- Gives a 7 kg walking robot its grip on smooth laboratory floors; one under each foot.
- Fixed to the flat aluminium underside of a sole, 98 x 63 mm with 5 mm corners.
- From the sole's centre, four M2 screw tips end level with that face, at 33 mm forward and backward and 24 mm to each side.
- Load: the whole 70 N on one foot, at times on its edge, and sideways push in any direction.
- Force sensors above the sole judge the robot's balance, so the foot mustn't rock on a soft layer.
- Dry, indoors.
- 80 a year.

Grip asks for rubber and balance asks for little of it. A natural rubber sheet 1 mm thick does both: with 70 N on half the sole, about 3,000 mm2, the pressure is 0.023 MPa, and the sheet gives roughly 0.01 mm.

The outline is the sole's, set in by 0.5 mm all round, so 97 x 62 mm. An edge that stood out would catch on the floor and start to peel. The sheet is plain and unbroken, and covers the screw tips, so no metal touches the floor.

It is bonded over its whole face. Laser cutting needs no die for 80 pieces a year, and the outline can follow any change of the sole.

CAD program (OpenSCAD, mm):

```openscad
// Tread. X points forward and Z up; the origin is the ankle joint, 37 mm above the floor and 5 mm behind the sole's centre.

$fn = 96;

ANKLE_H = 37;
FOOT_HEEL = -44;
FOOT_TOE = 54;
FOOT_W = 63;
FOOT_CORNER = 5;
TREAD_T = 1;

module foot_outline(inset = 0) {
    translate([(FOOT_HEEL + FOOT_TOE) / 2, 0])
        offset(r = FOOT_CORNER - inset)
            square([FOOT_TOE - FOOT_HEEL - 2 * FOOT_CORNER, FOOT_W - 2 * FOOT_CORNER], center = true);
}

translate([0, 0, -ANKLE_H])
    linear_extrude(TREAD_T)
        foot_outline(0.5);
```
